Design the canopy of a quadcopter: it covers the electronics and carries the positioning antenna. Datum is the rotors' centre in the arm plane, nose toward −y, z up.

- Lower shell: joint at z = 4. M3 screws come up at (±60, ±35), through pilots 5.6 mm wide and 1 mm high.
- Arm sockets, 22 mm round, leave at z = 0 toward (±159, ±159), 41° from x.
- Roof grille: 49.4 x 101 x 1.5 mm, centred at y = 4, flush at z = 43; screws at ±20.1, ±46.5 from its middle. A fan's top is at z = 38.1 below it.
- Antenna base: 29 mm flange at (0, 75.5, 43), three M3 on a 17 mm circle, 9.2 mm connector hexagon in the middle. A knock puts 1.1 N m on it.
- Nose panel: 104 x 31 mm, centred at z = 0, its face at y = −120. Behind it, ears 5 mm wide and 7 mm deep, from y = −104.5 back, take 2.2 mm screws from the front at (±50, z 20).
- Blades sweep 127 mm round (±159, ±159) at z = 46.

It comes off for service. Dry weather; 200 a year.

Only the fan needs the full height, so the body stays low at its corners, under the blades, and a hump rises to z = 43 in the middle. PA12 powder printing makes the hump, the inside bosses and the grille seat in one piece without a tool.

The general skin is 1.2 mm. That is thin for an antenna that gets knocked, so the roof is 3 mm thick over a 56 mm circle there, trimmed to the hump. A 10 mm hole lets the connector's hexagon pass.

The grille lies in a 1.5 mm recess with 0.3 mm round it, on a ledge. The canopy comes off often, so its four M3 screws go into melted-in metal inserts, not nylon threads. Each insert bore starts in a 6.4 mm seat. That leaves 0.4 mm all round the 5.6 mm pilot, so the two long prints still fit when they shrink differently. Ten 1 mm ribs run up the front slope.

The part in CadQuery (millimetres):

```python
"""Upper shell."""

import math
import cadquery as cq

MOTOR_XY = 159
ARM_ANGLE = 41  # from the cross axis
CORNERS = [(-1, -1), (1, -1), (1, 1), (-1, 1)]  # arms 1 to 4
M3_FREE = 3.4
INSERT_D = 4
INSERT_L = 6
WALL, SKIN, SEAM_Z, GAP = 1.6, 1.2, 4, 0.3
HULL = [(-120, 54, -17.5, 17, 4), (-117, 58, -20.5, 19.5, 3.7), (-110, 62.5, -23.5, 23.5, 3.4), (-100, 66.5, -25.5, 27, 3.3),
        (-85, 70, -26.5, 30.5, 3.4), (-60, 72, -27, 32.5, 3.5), (0, 72, -27, 33, 3.6), (60, 72, -27, 33, 3.6),
        (90, 70, -26.5, 32.5, 3.6), (108, 66, -25, 30.5, 3.6), (121, 60, -22, 25, 3.7), (128, 52, -17, 17, 4)]
NOSE_Y = HULL[0][0]
HUMP_FOOT, ROOF_Z, HUMP_HALF, HUMP_TAPER, HUMP_EDGE = 24, 43, 42.5, 32, 9
HUMP_FRONT, HUMP_REAR, HUMP_CORNER, BROW = -53, 107, 38, 2.5
SCOOP_W, SCOOP_FRONT, SCOOP_Z, SCOOP_TILT, SCOOP_CORNER = 75, -109, 22.8, 11, 11
RIB_COUNT, RIB_PITCH, RIB_T = 10, 5.6, 1
RIB_OUTER, RIB_INNER = (-103, 39), (-88, 41)  # where a rib runs out, its height at the hump
GRILLE_W, GRILLE_L, GRILLE_T, GRILLE_Y = 49.4, 101, 1.5, 4
GRILLE_SCREWS = [(sx * 20.1, sy * 46.5) for sx, sy in CORNERS]
GRILLE_CORNER = 3
PANEL_W = 104
PANEL_H = 31
EYES = [(50, 20, -112), (61.5, -1, -114)]  # x, z and front of the nose screws' bosses
EYE_D, EYE_BORE, EYE_SEAT, EAR_Y, EAR_D, EAR_L = 8.4, 6, -109, -104.5, 5, 7
BLISTER_AT, BLISTER = (51, -93, 23), (7.2, 16, 7.5)
SHELL_SCREWS = [(sx * 60, sy * 35) for sx, sy in CORNERS]
PILOT_SEAT = 6.4
PILOT_H = 1
ROOT_BOSS = [(14.5, 122), (12.4, 112)]  # radius and place of the flare round each arm
SOCKET_S = 153
SOCKET_BLOCK = 20
SOCKET_D = 22
SOCKET_L = 70
ANTENNA_Y = 75.5
ANTENNA_PAD = (56, 3)
BASE_SEAM = 35
BASE_FLANGE = (29, 1)
BASE_SCREWS = [(8.5 * math.cos(math.radians(a)), 8.5 * math.sin(math.radians(a))) for a in (90, 210, 330)]


def rod(d, x, z, y0, y1):
    """A cylinder along y."""
    return cq.Solid.makeCylinder(d / 2, y1 - y0, cq.Vector(x, y0, z), cq.Vector(0, 1, 0))


def post(d, z0, z1, at=((0, 0),)):
    """Upright cylinders."""
    return cq.Workplane("XY", origin=(0, 0, z0)).pushPoints(list(at)).circle(d / 2).extrude(z1 - z0)


def slab(w, l, corner, z0, z1, at=(0, 0)):
    """An upright prism with round corners."""
    return cq.Workplane("XY", origin=(*at, z0)).rect(w, l).extrude(z1 - z0).edges("|Z").fillet(corner)


def across(y):
    """A workplane at y, with the piece's x and z as its axes; it faces forward."""
    return cq.Workplane("XZ", origin=(0, y, 0))


def shifted(points, x=0, y=0):
    return [(px + x, py + y) for px, py in points]


ARMS = [cq.Location((sx * MOTOR_XY, sy * MOTOR_XY, 0), (0, 0, 1),
                    math.degrees(math.atan2(sy * math.tan(math.radians(ARM_ANGLE)), sx))) for sx, sy in CORNERS]


def along_arm(s):
    """On an arm, s inward of its motor: z points outward and y up."""
    return cq.Location(cq.Plane((-s, 0, 0), (0, 1, 0), (1, 0, 0)))


def hull_section(y, half, low, high, fullness):
    """A superellipse across the body, widest in the plane of the arms."""
    edges = []
    for rise in (high, low):
        rays = [(math.cos(k * math.pi / 16), math.sin(k * math.pi / 16)) for k in range(17)]
        sizes = [(abs(c) ** fullness + abs(s) ** fullness) ** (1 / fullness) for c, s in rays]
        points = [cq.Vector(half * c / q, y, rise * round(s / q, 9)) for (c, s), q in zip(rays, sizes)]
        ways = [cq.Vector(0, 0, way * rise * math.pi / 16) for way in (1, -1)]
        edges.append(cq.Edge.makeSpline(points, tangents=ways, parameters=[float(k) for k in range(17)], scale=False))
    return cq.Wire.assembleEdges(edges)


def even(rows, count=34):
    """Rows at even steps, on curves that pass through the given ones without overshooting."""
    steps = [math.hypot(b[0] - a[0], max(abs(v - u) for u, v in zip(a[1:4], b[1:4]))) for a, b in zip(rows, rows[1:])]
    rates = [[(v - u) / h for u, v in zip(a, b)] for a, b, h in zip(rows, rows[1:], steps)]
    slopes = [rates[0], *([2 * p * q / (p + q) if p * q > 0 else 0 for p, q in zip(a, b)] for a, b in zip(rates, rates[1:])), rates[-1]]
    out = []
    for i in range(count):
        s, k = i * sum(steps) / (count - 1), 0
        while k < len(steps) - 1 and s > steps[k]:
            s, k = s - steps[k], k + 1
        t, h = s / steps[k], steps[k]
        out.append([(1 + 2 * t) * (1 - t) ** 2 * a + t * (1 - t) ** 2 * h * p + t * t * (3 - 2 * t) * b + t * t * (t - 1) * h * q
                    for a, b, p, q in zip(rows[k], rows[k + 1], slopes[k], slopes[k + 1])])
    return out


def hull(inset=0):
    """The lofted body, or the room that lies inset inside it."""
    rows = []
    for k, (y, *sizes, fullness) in enumerate(HULL):
        a, b = HULL[max(k - 1, 0)], HULL[min(k + 1, len(HULL) - 1)]
        end = (k == 0) - (k == len(HULL) - 1)
        walls = [inset * (0.5 if end else math.hypot(1, (b[i] - a[i]) / (b[0] - a[0]))) for i in (1, 2, 3)]
        rows.append((y + end * inset, *(size - math.copysign(wall, size) for size, wall in zip(sizes, walls)), fullness))
    return cq.Workplane(obj=cq.Solid.makeLoft([hull_section(*row) for row in even(rows)]))


def hump(inset=0):
    """The raised roof over the computer."""
    side = inset / math.cos(math.radians(HUMP_TAPER))
    front = HUMP_FRONT + (inset + BROW if inset else 0)
    outline = cq.Sketch().rect(2 * (HUMP_HALF - side), 2 * (HUMP_REAR - side)).vertices().fillet(HUMP_CORNER - side)
    return (
        cq.Workplane("XY", origin=(0, 0, HUMP_FOOT))
        .placeSketch(outline)
        .extrude(ROOF_Z - inset - HUMP_FOOT, taper=HUMP_TAPER)
        .faces(">Z").edges().fillet(HUMP_EDGE - inset)
        .cut(cq.Workplane("XY").box(200, 200, 200, centered=(True, False, True)).translate((0, front - 200, 0)))
    )


def scoop(grow, z0, z1):
    """A prism on the slope that leads up to the hump, from z0 to z1 above that slope."""
    length = (HUMP_FRONT - SCOOP_FRONT) / math.cos(math.radians(SCOOP_TILT))
    return (
        cq.Workplane("XY")
        .box(SCOOP_W + 2 * grow, length + BROW + 2 * grow, z1 - z0, centered=(True, False, False))
        .edges("|Z and <Y").fillet(SCOOP_CORNER + grow)
        .translate((0, -grow, z0))
        .rotate((0, 0, 0), (1, 0, 0), SCOOP_TILT)
        .translate((0, SCOOP_FRONT, SCOOP_Z))
    )


def nose_eye(body, side, x, z, front, reach):
    """A boss for a nose screw, and the pocket behind it that takes the panel's ear; the pocket opens by reach along z."""
    x *= side
    width = EAR_D + 2 * GAP
    pocket = across(EAR_Y).center(x, z + reach / 2).slot2D(abs(reach) + width, width, 90).extrude(-EAR_L - 4)
    return (
        body.union(rod(EYE_D, x, z, front, EAR_Y))
        .cut(rod(EYE_BORE, x, z, front - 4, EYE_SEAT))
        .cut(rod(2.5, x, z, EYE_SEAT, EAR_Y))
        .cut(pocket)
    )


wall_y = HUMP_FRONT + BROW
room = hull(SKIN).cut(scoop(SKIN, -SKIN, 9)).union(hump(SKIN))
part = hull().cut(scoop(0, 0, 9)).union(scoop(0, -5, 0)).union(hump())

# recess under the brow, and the ten ribs that run into it
recess = (
    across(HUMP_FRONT)
    .polyline([(33, ROOF_Z - 8.6), (28, ROOF_Z - 2.2), (-28, ROOF_Z - 2.2), (-33, ROOF_Z - 8.6)])
    .close()
    .extrude(-BROW)
    .edges("|Y and >Z").fillet(5)
)
part = part.cut(recess)
for k in range(RIB_COUNT):
    x = (k - (RIB_COUNT - 1) / 2) * RIB_PITCH
    toe, top = RIB_INNER if abs(x) < 2 * RIB_PITCH else RIB_OUTER
    toe_z = SCOOP_Z + (toe - SCOOP_FRONT) * math.tan(math.radians(SCOOP_TILT))
    rib = (
        cq.Workplane("YZ", origin=(x, 0, 0))
        .polyline([(toe, toe_z - 1), (wall_y + 1, ROOF_Z - 10), (wall_y + 1, top), (HUMP_FRONT - 5, top - 1), (toe, toe_z + 0.6)])
        .close()
        .extrude(RIB_T / 2, both=True)
    )
    part = part.union(rib)

ball = cq.Workplane("XY").sphere(1).rotate((0, 0, 0), (0, 1, 0), 90).rotate((0, 0, 0), (0, 0, 1), 90)
egg = cq.Workplane(obj=ball.val().transformGeometry(
    cq.Matrix([[BLISTER[0], 0, 0, 0], [0, BLISTER[1], 0, 0], [0, 0, BLISTER[2], 0]])))
for side in (-1, 1):
    part = part.union(egg.translate((side * BLISTER_AT[0], *BLISTER_AT[1:])))

(r0, s0), (r1, s1) = ROOT_BOSS
for arm in ARMS:
    part = part.union(cq.Solid.makeCone(r0, r1, s0 - s1).moved(arm * along_arm(s0)))

part = part.cut(room)
part = part.cut(cq.Workplane("XY").box(500, 500, 100, centered=(True, True, False)).translate((0, 0, SEAM_Z - 100)))

part = part.cut(across(NOSE_Y - 1).slot2D(PANEL_W + 2 * GAP, PANEL_H + 2 * GAP).extrude(-WALL - 4))
for side in (-1, 1):
    part = nose_eye(part, side, *EYES[0], -10)
for arm in ARMS:
    socket = cq.Solid.makeCylinder(SOCKET_D / 2 + GAP, SOCKET_L - SOCKET_BLOCK)
    part = part.cut(socket.moved(arm * along_arm(SOCKET_S - SOCKET_BLOCK)))

# a thick roof under the antenna
pad = post(ANTENNA_PAD[0], ROOF_Z - ANTENNA_PAD[1], ROOF_Z, [(0, ANTENNA_Y)]).intersect(hump(SKIN / 2))
part = part.union(pad)

# grille seat with its four screw bosses
grille_screws = shifted(GRILLE_SCREWS, y=GRILLE_Y)
part = (
    part.union(slab(GRILLE_W + 3, GRILLE_L + 3, 4, ROOF_Z - 3, ROOF_Z - SKIN + GAP, (0, GRILLE_Y)))
    .cut(slab(GRILLE_W - 5, GRILLE_L - 8, 2, ROOF_Z - 4, ROOF_Z, (0, GRILLE_Y)))
    .union(post(5.5, ROOF_Z - 6.5, ROOF_Z - GRILLE_T, grille_screws))
    .cut(slab(GRILLE_W + 2 * GAP, GRILLE_L + 2 * GAP, GRILLE_CORNER, ROOF_Z - GRILLE_T, ROOF_Z + 1, (0, GRILLE_Y)))
    .cut(post(1.35, ROOF_Z - 6.5, ROOF_Z, grille_screws))
)

# seam round the antenna
part = part.cut(cq.Solid.makeTorus(BASE_SEAM / 2, GAP, cq.Vector(0, ANTENNA_Y, ROOF_Z), cq.Vector(0, 0, 1)))

# antenna seat
part = (
    part.union(post(BASE_FLANGE[0], ROOF_Z - 2, ROOF_Z, [(0, ANTENNA_Y)]))
    .cut(post(10, ROOF_Z - 3, ROOF_Z, [(0, ANTENNA_Y)]))
    .cut(post(M3_FREE, ROOF_Z - 3, ROOF_Z, shifted(BASE_SCREWS, y=ANTENNA_Y)))
)

# bosses with inserts for the four shell screws
bosses = post(8.5, SEAM_Z, ROOF_Z, SHELL_SCREWS).intersect(hull(SKIN / 2))
part = (
    part.union(bosses)
    .cut(post(INSERT_D, SEAM_Z, SEAM_Z + INSERT_L + 3, SHELL_SCREWS))
    .cut(post(PILOT_SEAT, SEAM_Z, SEAM_Z + PILOT_H, SHELL_SCREWS))
)

result = part
```
